A cover is needed for the open end of a robot joint's housing, over the drive board and its wiring, to keep out dust and splashes (IP54) and come off for service. Heights are along the joint's axis from its centre. The housing is 116 mm across with a 4 mm wall. Its rim slopes at 19°, crosses the axis at 37 mm and is highest on the side of the arm's port. A foam gasket on the rim is to be squeezed to 1.35 mm. Four posts with M3 threads stand 49.5 mm from the axis: at 45° either side of the port they end at 60 mm, at 135° either side at 50 mm. Wires rise to 58 mm, at the axis and toward the port. We need 1,500 a year; moulds may only open and close.

At 1,500 a year a two-part mould pays, and PC-ABS takes knocks in a 2.5 mm wall.

The mould opens along the joint's axis, so every wall is drafted that way; only the four screw holes, 2.5 mm deep, are straight. The tall back leans in by 4° and the low port side by 1°. The top crosses the axis at 64 mm and tilts by 8°, rising with the rim; its inside is at 61.5 mm there, 3.5 mm above the wires.

The screws pull on the posts, not on the foam. Four notches, open to the outside, bring a 2.5 mm floor down onto each post's end, so the posts' heights fix the gasket at 1.35 mm however hard someone tightens. Being open, the notches need no side slide.

Between the screws only the rim presses on the foam. A lip 4 mm high, standing 0.8 to 1.5 mm proud of the housing, thickens it there. The top edge is rounded to 10 mm, since people work beside the arm.

The part in build123d (millimetres):

```python
"""Large cap."""

from math import cos, degrees, radians, sin, tan
from types import SimpleNamespace as Sizes
from build123d import *

WRIST_STEP = 94.65
SHOULDER_STEP = 135.85
LARGE = Sizes(
    name="Large", d=116, wall=4, out=69, port=SHOULDER_STEP - 69, flare=12, end=-58.5, neck=-60.7, rim=37, slope=19,
    top=64, tilt=8, edge=10, cap_wall=2.5, cap_draft=4, post_r=49.5, posts={45: 50, 135: 40, 225: 40, 315: 50}, strip=0,
    flange=3.5, pilot=94, spigot=4.5, m=4, n=12, seam_circle=103, seam_screw=10, bayonet=10, lock=(3, 12),
    gear_d=110, gear=(-61, -27), gear_ring=24, gear_circle=102, gear_screw=30, bulkhead=8.5, output_d=85, output_circle=77, output_screw=12, output_grip=6,
    cam_d=62, cam=(-55, -45), cam_circle=36, cam_screw=(3, 12), collar_d=44, seal=(45, 52),
    stator_d=85, gap_d=63, rotor_bore=51, stack=(-17.5, -2.5), winding=5.5, stator_rim=2.2, lead_way=7.5,
    bearing="6805", journal=25, bearing_d=37, bearing_w=7, race_d=28.8, shaft_bore=20.5, flats=23.4, disc_bore=23, axle_d=19, axle_bore=17, hub=(29, 8),
    deck=(4.5, 10), star_tip=30, star_t=2, spoke=(7, 2), spoke_root=4, pin_r=28, pin_d=4, disc_d=36, track_r=15, lines=1180, magnet_d=30,
    clutch_d=35, clutch_spring=(2.2, 3, 0.5), clutch_force=500, spring_strip=0.6, preload=150,
    board_d=104, board_notch=40, leg_r=45, leg_d=12, plate_screw=25, dowel=(4, 32), lead_y=14,
    axle_plug=(30.5, 7.5), port_plug=(30.5, -16), motor_plug=(14, 31), brake_plug=(-16, -29), wire_top=58, bridge_arm=(-4, 5), bundle=4.3,
    size=25, rated=108, peak=150, motor_torque=1.6, amps=10, grams=(700, 480, 130, 370, 138))
SMALL = Sizes(
    name="Small", d=75, wall=3.3, out=50.5, port=WRIST_STEP - 50.5, flare=8, end=-42, neck=-44.2, rim=21.5, slope=23,
    top=54, tilt=0, edge=9, cap_wall=2, cap_draft=2, post_r=30, posts={60: 40, 180: 40, 300: 40}, strip=20,
    flange=2.5, pilot=57, spigot=3.5, m=3, n=8, seam_circle=65, seam_screw=8, bayonet=14, lock=(2, 10),
    gear_d=70, gear=(-45, -21.5), gear_ring=15, gear_circle=64, gear_screw=20, bulkhead=9.5, output_d=50, output_circle=44, output_screw=10, output_grip=5,
    cam_d=35, cam=(-41, -35), cam_circle=21, cam_screw=(2, 8), collar_d=24.6, seal=(25, 32),
    stator_d=50, gap_d=35, rotor_bore=26, stack=(-14, -6), winding=4, stator_rim=1.6, lead_way=5,
    bearing="6802", journal=15, bearing_d=24, bearing_w=5, race_d=17.9, shaft_bore=11, flats=13.4, disc_bore=13, axle_d=10, axle_bore=8, hub=(16, 6),
    deck=(-0.5, 4), star_tip=21, star_t=1.5, spoke=(3.5, 2), spoke_root=2, pin_r=19.5, pin_d=3, disc_d=26, track_r=11, lines=865, magnet_d=20,
    clutch_d=21, clutch_spring=(1.5, 3, 0.3), clutch_force=140, spring_strip=0.4, preload=55,
    board_d=66, board_notch=25, leg_r=28.5, leg_d=8, plate_screw=20, dowel=(3, 26), lead_y=9,
    axle_plug=(19.5, 5), port_plug=(19.5, -11), motor_plug=(9.5, 18.5), brake_plug=(-14, -21.5), wire_top=48, bridge_arm=(-3, 3), bundle=3.3,
    size=14, rated=11, peak=28, motor_torque=0.25, amps=1.6, grams=(250, 160, 40, 72, 24))
CAP_LIP = 1.5
LIP_HEIGHT = 4
GASKET_SQUEEZED = 1.35
BAND_WALL = 1.2
SPRING_ROOM = 2.2
BEARING_LIP = 1.5
SHIM = 0.8
DISC_HUB = 4
READ_GAP = 1.75
NUT_HEIGHT = 2.5
NUT_TRAVEL = 0.85
PAD_SQUEEZED = 0.4
BOARD = 1.6
BRIDGE_POST = 12
CLEAR = {2: 2.4, 3: 3.4, 4: 4.5, 5: 5.5, 6: 6.6, 8: 9}
CUT = Mode.SUBTRACT
UP = (Align.CENTER, Align.CENTER, Align.MIN)
for s in (LARGE, SMALL):  # heights that follow from the sizes
    s.r = s.d / 2
    s.neck_d = s.d - 2 * BAND_WALL
    s.mouth = s.spigot + s.hub[1]  # so far beyond the seam the wires leave the axle
    s.front_bearing = s.cam[0] - 1 - s.bearing_w
    s.spring = s.deck[0] + s.bearing_w
    s.boss = s.spring + SPRING_ROOM + BEARING_LIP
    s.clutch = s.boss + 0.5 + SHIM  # on the spring seat lie three nested springs, washer, star, washer and nut
    s.star = s.clutch + s.clutch_spring[0] + SHIM
    s.nut = s.star + s.star_t + SHIM
    s.disc = s.nut + NUT_HEIGHT + NUT_TRAVEL
    s.board = s.disc + DISC_HUB + READ_GAP
    s.plate = s.board - PAD_SQUEEZED
    s.bridge = s.board + BOARD + BRIDGE_POST
    s.riser = s.stator_d / 2 + 6  # where the wires pass the motor
    s.magnet = s.board + BOARD + 2.4
    s.axle_end = s.magnet + 6
    s.lead_z = s.stack[1] + s.winding / 2 + 0.5


def polar(r, angle, z=0):
    return r * cos(radians(angle)), r * sin(radians(angle)), z


def sloping(z, angle):
    return Plane(Pos(0, 0, z) * Rot(0, -angle, 0))


def disc(d, z0, z1, at=Pos(), mode=Mode.ADD):
    with Locations(*[p * Pos(0, 0, z0) for p in (at if isinstance(at, list) else [at])]):
        Cylinder(d / 2, z1 - z0, align=UP, mode=mode)


def post_places(s):
    return [(Pos(polar(s.post_r, angle, s.deck[1])), length) for angle, length in s.posts.items()]


def cap_plane(s):
    return sloping(s.rim, s.slope).offset(GASKET_SQUEEZED)


def cap_form(s, inset=0):
    """The cap's outside, or with an inset its inside, running on below its sloping rim."""
    radius, taper = s.r + 0.7 - inset, tan(radians(s.cap_draft + 1) / 2)
    low = s.rim - s.r * tan(radians(s.slope))
    with BuildPart() as form:
        with Locations(Pos(0, 0, low) * Rot(0, (s.cap_draft - 1) / 2, 0) * Pos(0, 0, -10)):  # the tall back leans in more than the low front
            Cone(radius + 10 * taper, radius - s.d * taper, s.d + 10, align=UP)
        split(bisect_by=sloping(s.top - inset, s.tilt), keep=Keep.BOTTOM)
        fillet(form.faces().sort_by(Axis.Z)[-1].edges(), s.edge - inset)
        if s.strip and not inset:  # raised strip down the back
            with BuildSketch(Plane.XZ.rotated((0, 0, 180 - degrees(s.strip / s.d)))):
                Polygon((radius - 3, 0), (radius + 0.6, 0), (radius - 0.6, s.top - s.edge - 3), (radius - 3, s.top - s.edge), align=None)
            revolve(axis=Axis.Z, revolution_arc=2 * degrees(s.strip / s.d))
        for angle, length in s.posts.items():  # notches for the screws
            seat = Rot(0, 0, angle) * Pos(s.post_r + 10, 0, s.deck[1] + length + s.cap_wall - inset)
            with BuildSketch(Plane(seat)):
                SlotCenterToCenter(20, 6.6 + 2 * inset)
            extrude(amount=20, taper=-4, mode=CUT)
    return form.part


def cap_skin(s):
    form, seat = cap_form(s), cap_plane(s)
    with BuildPart() as lip:
        Cone(s.r + CAP_LIP + 0.3, s.r + CAP_LIP + 0.3 - s.d * tan(radians(1)), s.d, align=UP)
        split(bisect_by=seat.offset(LIP_HEIGHT), keep=Keep.BOTTOM)
    with BuildPart() as skin:
        add(form)
        add(lip.part)
        split(bisect_by=seat)
        disc(CLEAR[3], -0.5, s.cap_wall + 1, at=[p * Pos(0, 0, length) for p, length in post_places(s)], mode=CUT)
    return skin.part


L = LARGE
s = L

skin, room = cap_skin(s), cap_form(s, s.cap_wall)
with BuildPart() as cap:
    add(skin)
    add(room, mode=CUT)

result = cap.part
```
